Small track wheels roll on the inside of a rubber belt and need a soft tread that can't creep off sideways. The wheel is glass-filled PBT, 20 mm wide. Its rim is 66 mm across and falls away by 1 degree toward both faces, and a rib 3 mm wide at its root rises to 69 mm in the middle. A 10 mm pin passes 46.6 mm from the wheel's axis, so nothing may reach beyond 41 mm from it. Normal load is about 45 N a wheel; at the suspension's bump stop it can reach 600 N. Water, mud, grit and sunlight are constant. The yearly need is 1,600, for 32 wheels in each of 50 vehicles.

At 1,600 a year a mould pays, and it can form the tread directly on the wheel. EPDM stands water and sunlight. It is pressed and cured round the rim, so there is no separate ring to stretch on or glue.

The outside is 80 mm, which leaves 1.6 mm to the passing pin. The rubber is 7 mm thick over the rim and 5.5 mm over the rib. The rib sits in a matching groove and locks the tyre against side force when the vehicle turns.

The tyre is as wide as the wheel, 20 mm. Its outside falls by 1 degree from the middle to both faces, so it leaves a mould that parts at the middle. The outer edges are rounded to 2 mm, so that they don't cut into the belt.

The part in CadQuery (millimetres):

```python
"""Tyre."""

from math import radians, tan
import cadquery as cq

WHEEL_D = 80
RIM_D = 66
WHEEL_W = 20
TYRE_KEY = (69, 3)


def profile(*corners):
    """Half section of a round piece about Z: corners as (diameter, z)."""
    return cq.Workplane("XZ").polyline([(d / 2, z) for d, z in corners]).close()


def rim_face():
    """Half of the rim's outside, with the rib that keys the tyre."""
    (d, width), lean = TYRE_KEY, WHEEL_W * tan(radians(1))
    return (d, 0), (d - 0.2, width / 2), (RIM_D, width / 2), (RIM_D - lean, WHEEL_W / 2)


half, lean = WHEEL_W / 2, WHEEL_W * tan(radians(1))
tyre = (
    profile((WHEEL_D, 0), (WHEEL_D - lean, half), *rim_face()[::-1])
    .revolve(360, (0, 0), (0, 1))
    .faces(">Z")
    .edges(cq.selectors.RadiusNthSelector(-1))
    .fillet(2)
    .mirror("XY", union=True)
)

result = tyre
```
